In a toy's wheel drive this double gear turns freely on a fixed 2 mm steel pin between a 14-tooth pinion, 14.5 mm away, and the wheel's 46-tooth gear, 15 mm away, both of module 0.5 with 20° teeth. Measured along the pin from the gear's inner end, the small pinion spans 0 to 2.3 mm and the 46-tooth gear 2.1 to 4.5 mm, while the pin's seats are a 4.2 mm boss that reaches up to 0.9 mm and another that begins at 4.2 mm. The wheel stalls at 0.16 N m and runs at a quarter of that, this shaft turns at up to about 340 rpm, the drive is greased once and closed for life, and 200,000 are needed a year.

The two centre distances fix the teeth: 14.5 mm needs a 44-tooth wheel, and 15 mm a 14-tooth pinion, which together give this shaft's share of the reduction. Moulding both in one piece of acetal leaves no joint to slip, and acetal runs well on a greased steel pin in a 2.1 mm bore.

At stall the pinion's teeth carry 0.16 / 0.0115 = 14 N. They overlap the wheel's gear by 2 mm, so the root sees about 50 MPa, near acetal's limit but brief; running, it is a quarter of that. The 44-tooth wheel carries only 4.4 N and is 1.8 mm wide.

The whole gear is 4.1 mm long. A recess 4.7 mm across and 1 mm deep lets the inner seat reach inside it, so the pin is held over more length without a thicker drive. About 0.1 mm is left at each end, and both bore mouths are chamfered for assembly.

The model, in CadQuery:

```python
"""Third gear."""

import math
import cadquery as cq

PLAY = 0.1
PIN_D = 2
LEAD_IN = 0.3
BACKLASH = 0.06  # taken off each tooth
MODULE = 0.5
STEP_Z = 14
WHEEL_TRAIN = [(46, -24), (44, -13), (38, 8), (32, 11.5)]  # from the axle: teeth, and the bearing of the next shaft
GEAR_FACE = 1.8
GEAR_STACK = 4.1
SEAT_D = 4.2
GEAR_RECESS = 1


def polar(r, degrees):
    return r * math.cos(math.radians(degrees)), r * math.sin(math.radians(degrees))


def teeth(module, count, z=0):
    """An involute gear's outline, 20 degrees, with a tooth on +x."""
    pitch, pressure = module * count / 2, math.radians(20)
    base, tip, root = pitch * math.cos(pressure), pitch + 0.95 * module, pitch - 1.25 * module
    low = max(base, root + 0.1)

    def half(r):
        roll = math.acos(min(base / max(r, low), 1))
        return math.degrees((math.pi * module / 2 - BACKLASH) / (2 * pitch) + math.tan(pressure) - pressure - math.tan(roll) + roll)

    outline = cq.Workplane("XY", origin=(0, 0, z)).moveTo(*polar(root, -half(root)))
    for k in range(count):
        a = 360 * k / count
        up, down = ([polar(r, a + s * half(r)) for r in (root, low, (low + tip) / 2, tip)] for s in (-1, 1))
        if k:
            outline = outline.lineTo(*up[0])
        outline = (
            outline.lineTo(*up[1])
            .threePointArc(up[2], up[3])
            .lineTo(*down[3])
            .threePointArc(down[2], down[1])
            .lineTo(*down[0])
        )
    return outline.close()


wheel = (MODULE, WHEEL_TRAIN[1][0])
wheel_face = GEAR_FACE
pinion = (MODULE, STEP_Z)
length = GEAR_STACK
recess = GEAR_RECESS

gear = teeth(*wheel).extrude(wheel_face).union(teeth(*pinion, z=wheel_face).extrude(length - wheel_face))

# the recess, the pin hole and the lead-in at each of its mouths
seat_r = (SEAT_D + 0.5) / 2
hole_r = (PIN_D + PLAY) / 2
low_mouth_r = PIN_D / 2 + LEAD_IN
top_mouth_r = (PIN_D - 0.1) / 2 + LEAD_IN
bore = (
    cq.Workplane("XZ")
    .polyline([
        (0, 0),
        (seat_r, 0),
        (seat_r, recess),
        (low_mouth_r, recess),
        (hole_r, recess + low_mouth_r - hole_r),
        (hole_r, length - (top_mouth_r - hole_r)),
        (top_mouth_r, length),
        (0, length),
    ])
    .close()
    .revolve(360, (0, 0), (0, 1))
)

result = gear.cut(bore)
```
